This cup picks eggs at a packing station and has to let go of them cleanly. It is a one-piece vacuum bellows, 50,000 a year.

Measure from the fitting's collar, downward: a 5 mm stem to 9 mm, then a rounded barb 7.5 mm across to 12 mm. The lip may hang up to 52 mm below the collar.

Eggs weigh 45 to 75 g, are 40 to 48 mm wide and stand point up, with a tip radius near 20 mm. Draw them up at least 12 mm, clear of the barb, at 0.3 bar of vacuum. Hold 2.2 N, safety included. The walls must stand 0.45 bar and follow a shell that leans 10°. When the line is vented, even the lightest egg must drop.

The air carries traces of ozone, and cups are washed daily at 60 °C. Food-contact rules apply.

Twelve millimetres of draw sets the folds. With walls about 1 mm thick, a 6.3 mm pitch closes by 4.3 mm, so three folds give 12.9 mm. The crests narrow from 31.2 to 28.6 mm, and the top fold is thickened where it joins the neck, so that it can't roll over it.

Clean release sets the lip. A plain steep skirt could wedge a small egg. Here a short bevel on a wall about 1.2 mm thick makes the seal, and a 23.8 mm stop ring behind it catches the shell. The ring is 0.7 mm from a 20 mm tip at first touch.

With an unbroken ring the cup could still fail to let go. A shell that lands on it would shut off the space between ring and lip, and venting the neck wouldn't reach the vacuum there. Between contact circles of about 24.4 and 31 mm that is 287 mm², or up to 8.6 N at 0.3 bar, and the lightest egg weighs only 0.44 N. So four radial grooves, 1.5 mm wide and 1 mm deep where the shell lands, run right across the ring and let the air in behind it. Their floor slopes with the shell, so that they stay open to the ring's inner edge.

The 4.5 mm bore stretches 11% over the stem. It is 9 mm long, so the barb sits high in the hollow neck, and a medium shell stays 12 mm below it after 14 mm of draw.

Silicone at 50 Shore A stands the ozone. It is compression moulded, and the core stretches the tightest waist by about 31% on its way out.

CAD program (build123d, mm):

```python
"""Translucent cup. It stands on its lip at z = 0; the fitting's collar rests on the neck's face at z = 46."""

import math
from build123d import *

LIP_LAND = 0.5  # the flat in which a thin lip ends
BORE_LEAD = 0.5  # lead-in: each mouth is wider than its stem
ROOT_FILLET = 0.5
CLEAR_HEIGHT = 46
CLEAR_NECK_D, CLEAR_NECK_EDGE = 13.4, 0.8
CLEAR_ROOT_D, CLEAR_ROOT_Z = 17.6, 29.2
CLEAR_LIP_D = 33
CLEAR_SKIRT_D, CLEAR_SKIRT_Z = 32.5, 6.7
CLEAR_CREST_D = 31.2  # the lowest crest
CLEAR_FOLDS, CLEAR_PITCH, CLEAR_TAPER, CLEAR_BEND = 3, 6.3, 1.3, 0.6
CLEAR_FOLD_DEPTH = 3.3
CLEAR_FOLD_WALL = 1.6  # along a radius; about 1 mm square to the flank
CLEAR_SEAT = (30.4, 1.2, 0.6)  # the lip's bevel, 40 degrees off the axis, lies on the shell
CLEAR_RELIEF = (30.4, 3.2, 1)  # hollows the skirt to a lip that gives
CLEAR_STOP = (23.8, 5.3, 0.8)  # the shell lands on this ring before it can wedge in the lip
CLEAR_GROOVE_COUNT, CLEAR_GROOVE_WIDTH = 4, 1.5  # across the ring, so that the shell can't trap vacuum between ring and lip
CLEAR_GROOVE_FOOT, CLEAR_GROOVE_TOP = (28.4, 4.1), (22.8, 6.9)  # diameter and height; the floor between them is 1 mm deep where the shell lands
CLEAR_CROWN = (13.4, 28, 0.8)  # thickens the top fold, so that it can't roll over the neck
CLEAR_BORE_D, CLEAR_BORE_LENGTH = 4.5, 9  # stretches 11% over a 5 mm stem; the barb stays high in the hollow neck
CLEAR_SHOULDER_D = 10.5  # the barb bears on this face


def crest(d, z, radius):
    """A bend that bulges outward, as (distance of its centre from the axis, height, signed radius)."""
    return d / 2 - radius, z, radius


def waist(d, z, radius):
    """A bend that is drawn inward."""
    return d / 2 + radius, z, -radius


def corner(d, z):
    return d / 2, z, 0


def narrowed(bend, by):
    """The same bend, so much nearer the axis."""
    return bend[0] - by, bend[1], bend[2]


def folds(count, crest_d, crest_z, pitch, taper, depth, radius):
    """Crests that narrow upward by taper, each with the waist under it."""
    bends = []
    for k in range(count):
        d, z = crest_d - k * taper, crest_z + k * pitch
        bends += [waist(d + taper / 2 - 2 * depth, z - pitch / 2, radius), crest(d, z, radius)]
    return bends


def flank(lower, upper):
    """The two ends of the straight line that is tangent to both bends."""
    (r0, z0, radius0), (r1, z1, radius1) = lower, upper
    way = math.atan2(z1 - z0, r1 - r0) - math.asin((radius1 - radius0) / math.hypot(r1 - r0, z1 - z0))
    outward = Vector(math.sin(way), -math.cos(way))
    return Vector(r0, z0) + outward * radius0, Vector(r1, z1) + outward * radius1


def half_section(*bends):
    """Flanks and tangent arcs through the bends from bottom to top, closed along the axis."""
    flanks = [flank(lower, upper) for lower, upper in zip(bends, bends[1:])]
    bottom, top = flanks[0][0], flanks[-1][1]
    with BuildSketch(Plane.XZ) as section:
        with BuildLine():
            for start, end in flanks:
                Line(start, end)
            for (start, end), (onward, _), (_, _, radius) in zip(flanks, flanks[1:], bends[1:]):
                if radius:
                    TangentArc(end, onward, tangent=end - start)
            Polyline(top, (0, top.Y), (0, bottom.Y), bottom)
        make_face()
    return section.sketch


def circles(part, z):
    """The round edges at that height, narrowest first."""
    return part.edges().filter_by(GeomType.CIRCLE).filter_by_position(Axis.Z, z - 0.01, z + 0.01).sort_by(SortBy.RADIUS)


CLEAR_BELLOWS = folds(CLEAR_FOLDS, CLEAR_CREST_D, CLEAR_SKIRT_Z + CLEAR_PITCH, CLEAR_PITCH, CLEAR_TAPER, CLEAR_FOLD_DEPTH, CLEAR_BEND)

skin = half_section(
    corner(CLEAR_LIP_D, 0), crest(CLEAR_SKIRT_D, CLEAR_SKIRT_Z, CLEAR_BEND), *CLEAR_BELLOWS,
    corner(CLEAR_ROOT_D, CLEAR_ROOT_Z), corner(CLEAR_NECK_D, CLEAR_HEIGHT),
)
inside = half_section(
    corner(CLEAR_LIP_D - 2 * LIP_LAND, 0), waist(*CLEAR_SEAT), crest(*CLEAR_RELIEF), waist(*CLEAR_STOP),
    *(narrowed(b, CLEAR_FOLD_WALL) for b in CLEAR_BELLOWS),
    waist(*CLEAR_CROWN), corner(CLEAR_SHOULDER_D, CLEAR_HEIGHT - CLEAR_BORE_LENGTH),
)
# Each groove rises from the relief, across the stop ring, into the bellows
(foot_r, foot_z, _), (top_r, top_z, _) = corner(*CLEAR_GROOVE_FOOT), corner(*CLEAR_GROOVE_TOP)
with BuildPart() as groove:
    with BuildSketch(Plane.XZ):
        Polygon((top_r, foot_z), (foot_r, foot_z), (top_r, top_z), align=None)
    extrude(amount=CLEAR_GROOVE_WIDTH / 2, both=True)

with BuildPart() as cup:
    revolve(skin, Axis.Z)
    fillet(circles(cup, CLEAR_HEIGHT), CLEAR_NECK_EDGE)
    fillet(circles(cup, CLEAR_ROOT_Z), ROOT_FILLET)
    revolve(inside, Axis.Z, mode=Mode.SUBTRACT)
    with PolarLocations(0, CLEAR_GROOVE_COUNT, start_angle=180 / CLEAR_GROOVE_COUNT):
        add(groove.part, mode=Mode.SUBTRACT)
    with Locations((0, 0, CLEAR_HEIGHT)):
        CounterSinkHole(CLEAR_BORE_D / 2, CLEAR_BORE_D / 2 + BORE_LEAD, CLEAR_BORE_LENGTH, 90)

result = cup.part
```
